Under the bow of a small table robot, this piece holds the front caster and takes the first bump from low obstacles. Heights are from the base's underside (z 0); y runs aft.

- The table is at z −16.
- The caster is 10.5 mm high with a 13 mm body and an M3 stud 6 mm long pointing up. It stands at y −20.
- The base's floor is 4 mm thick, with an opening 13.2 wide and 7.2 long centred at y −20. Its front edge is at y −28.
- Two countersunk M3 × 10 screws come down through the floor at y −6 and y 4.
- Upward load at the caster: 45 N when someone leans on the robot.
- Bumps from ahead at 0.2 m/s.
- Indoor use; 20 a year.

The caster's height puts its seat at z −5.5. That is too shallow for the 7 mm hole of an M3 insert. A tenon 3.7 mm high, standing in the base's opening, brings the depth to 9.2 mm and also locates the piece.

Behind the caster the sole drops to z −9. The two screw inserts then have 2 mm of plastic below their holes, and the sole still clears the table by 7 mm. The step is 1.5 mm behind the caster's body.

The nose reaches y −46, 18 mm ahead of the base, so it meets an obstacle more than 13 mm high before the base does. The piece is a constant profile 13 mm wide, printed in PETG on its side. A bump then runs along the layers and does not pull them apart.

The model, in FreeCAD:

```python
"""Nose skid. It holds the ball caster, and its tenon locates it in the base's floor."""

import FreeCAD as App
import Part
from FreeCAD import Vector

Z = Vector(0, 0, 1)
LEAD = 0.4
PLAY = 0.3
INSERT_D = 4
INSERT_SEAT = 7
BASE_Z = 16
FLOOR = 4
BASE_FRONT = -26.5
BASE_LIP = 1.5
SKID_W, SKID_NOSE, SKID_TOP, SKID_CHIN = 13, -46, 7, -3
SKID_STEP, SKID_SOLE, SKID_TAIL, SKID_TENON, SKID_SCREWS = -12, -9, 9, 7, [(0, -6), (0, 4)]
CASTER_Y = -20
CASTER_H = 10.5
CASTER_SEAT = CASTER_H - BASE_Z


def block(x, y, z):
    """A box between the limits given on each axis."""
    size = [max(span) - min(span) for span in (x, y, z)]
    return Part.makeBox(*size, Vector(min(x), min(y), min(z)))


def both(half):
    return -half, half


def hole(at, along, d, depth, lead):
    """A hole from its mouth inward, with a lead-in or countersink of that depth."""
    bore = Part.makeCylinder(d / 2, depth, at, along)
    return bore.fuse(Part.makeCone(d / 2 + lead, d / 2, lead, at, along))


def insert_seat(at, along):
    return hole(at, along, INSERT_D, INSERT_SEAT, LEAD)


lip, half, top = BASE_FRONT - BASE_LIP - PLAY, SKID_TENON / 2, FLOOR - PLAY

side = [(SKID_NOSE, SKID_TOP), (SKID_NOSE, SKID_CHIN), (lip - 3, CASTER_SEAT), (SKID_STEP, CASTER_SEAT), (SKID_STEP, SKID_SOLE), (SKID_TAIL, SKID_SOLE),
        (SKID_TAIL, 0), (lip, 0), (lip, SKID_TOP)]
profile = Part.makePolygon([Vector(-SKID_W / 2, y, z) for y, z in side + side[:1]])
skid = Part.Face(profile).extrude(Vector(SKID_W, 0, 0))

across = [e for e in skid.Edges if abs(e.CenterOfMass.x) < 0.01]
skid = skid.makeFillet(2, [e for e in across if abs(e.CenterOfMass.z - SKID_SOLE) < 0.01])
across = [e for e in skid.Edges if abs(e.CenterOfMass.x) < 0.01]
skid = skid.makeFillet(1, [e for e in across if abs(e.CenterOfMass.y - SKID_NOSE) < 0.01])

tenon = block(both(SKID_W / 2), (CASTER_Y - half, CASTER_Y + half), (0, top))
tenon = tenon.makeChamfer(LEAD, [e for e in tenon.Edges if abs(e.CenterOfMass.z - top) < 0.01])
skid = skid.fuse(tenon).removeSplitter()

skid = skid.cut(insert_seat(Vector(0, CASTER_Y, CASTER_SEAT), Z))
for x, y in SKID_SCREWS:
    skid = skid.cut(insert_seat(Vector(x, y, 0), -Z))

result = skid.removeSplitter()
Part.show(result)
```
